Each quadcopter arm ends in a motor pad that needs protection from knocks at its tip and from the ground, 3.5 mm below the arm. The arm is 4 mm thick; from the motor's axis its tip has two horns of 1.9 mm radius centred 8.9 mm out and 4.3 mm to each side, with a hollow between them, and the pad is 14.5 mm wide over 3 mm lobes round the motor's four M2 screws, which stand on a 12 mm circle at 45 degrees to the arm. The motor sits on the arm's top face, its cap screws with 3.8 mm heads enter from below and must stay tight, and 2,000 guards a year have to survive a parked car at 60 °C.

A shoe pushed on from below covers the tip without getting between motor and arm. Its walls end 3.8 mm up the 4 mm arm, so the motor still sits on the arm alone. The 2.6 mm floor leaves 0.9 mm to the ground. It is as thick as the two outer screws' 2 mm heads and the 0.6 mm web above them together, so the heads lie flush. In a 2 mm floor their recesses would be only 1.4 mm deep, and the heads would stand 0.6 mm out and strike the ground before the guard does.

The cavity follows the horns and hollows and is 0.09 mm tight across, so the guard keys on and grips. A 0.4 mm rounded rim leads the arm in. The walls are 1.6 mm thick and run round the outer end only.

Plastic under a screw head creeps, and the motor would work loose. So the two inner screw heads pass through 4.1 mm holes and bear on the arm. The two outer ones clamp a web only 0.6 mm thick, which holds the guard.

PETG keeps its shape at 60 °C. The guard prints solid on its floor, without supports.

CAD program (CadQuery, mm):

```python
"""Arm guard. It keys into the horns of the arm's tip, and its walls grip them. The heads of the motor's two inner screws pass
through it and bear on the arm, so their preload doesn't creep; the two outer ones hold it by a thin web."""

from math import asin, atan2, cos, hypot, radians, sin, tau
import cadquery as cq

M2_PRINTED = 2.3
MOTOR_CIRCLE = 12
TIP_LOBE_R = 3
MOTOR_HOLE = MOTOR_CIRCLE / 2 * cos(radians(45))
TIP_HORN = [(8.8, 0, -1.8), (8.9, 4.3, 1.9), (MOTOR_HOLE, MOTOR_HOLE, TIP_LOBE_R), (0, 8.7, -2.5)]
TIP_HEEL = (-MOTOR_HOLE, MOTOR_HOLE, TIP_LOBE_R)
GRIP = 0.09  # what the guard is tight across; printed openings come out 0.1 to 0.2 smaller still
GUARD_FLOOR, GUARD_H, GUARD_WALL, GUARD_FROM, GUARD_LEDGE = 2.6, 6.4, 1.6, 1.4, 0.7
GUARD_RIM, GUARD_HOLE = 0.4, 3
GUARD_HEAD_HOLE, GUARD_WEB = 4.1, 0.6  # for ISO 4762 M2 motor screws; under the web their 2 mm heads lie flush with the floor
GUARD_HEEL = (-9, 0, -2.5)
SIDES = (-1, 1)


def pair(point):
    return [(point[0], side * point[1]) for side in SIDES]


def mirrored(half):
    """A whole outline from its +y half, given from the +x end."""
    return [*half, *((x, -y, r) for x, y, r in reversed(half) if y)]


def grown(circles, by):
    return [(x, y, r + by) for x, y, r in circles]


def outline(circles, z=0):
    """The closed wire around a row of circles and their tangents, taken anticlockwise. Radius 0 is a sharp corner."""
    following = circles[1:] + circles[:1]
    headings = [atan2(v - y, u - x) + asin((r - s) / hypot(u - x, v - y)) for (x, y, r), (u, v, s) in zip(circles, following)]

    def touch(circle, heading):
        return circle[0] + circle[2] * sin(heading), circle[1] - circle[2] * cos(heading)

    wire = cq.Workplane("XY", origin=(0, 0, z)).moveTo(*touch(circles[0], headings[-1]))
    for circle, after, come, go in zip(circles, following, headings[-1:] + headings, headings):
        if circle[2]:
            turn = (go - come) % tau if circle[2] > 0 else -((come - go) % tau)
            wire = wire.threePointArc(touch(circle, come + turn / 2), touch(circle, go))
        wire = wire.lineTo(*touch(after, go))
    return wire.close()


pad = mirrored([*TIP_HORN, TIP_HEEL, GUARD_HEEL])
front = cq.Workplane("YZ", origin=(GUARD_FROM, 0, 0)).rect(50, 50).extrude(50)

result = (
    outline(grown(pad, GUARD_WALL))
    .extrude(GUARD_H)
    .intersect(front)
    .union(outline(grown(pad, GUARD_LEDGE)).extrude(GUARD_FLOOR))
    .cut(outline(grown(pad, -GRIP / 2), GUARD_FLOOR).extrude(GUARD_H))
    .faces(">Z")
    .edges()
    .filter(lambda e: e.Center().x > GUARD_FROM + 0.01)
    .fillet(GUARD_RIM)  # also leads the arm in
    .faces("<Z")
    .workplane(origin=(0, 0, 0))
    .pushPoints([(0, 0)])
    .hole(GUARD_HOLE)
    .pushPoints(pair((-MOTOR_HOLE, MOTOR_HOLE)))
    .hole(GUARD_HEAD_HOLE)
    .pushPoints(pair((MOTOR_HOLE, MOTOR_HOLE)))
    .cboreHole(M2_PRINTED, GUARD_HEAD_HOLE, GUARD_FLOOR - GUARD_WEB)
)
```
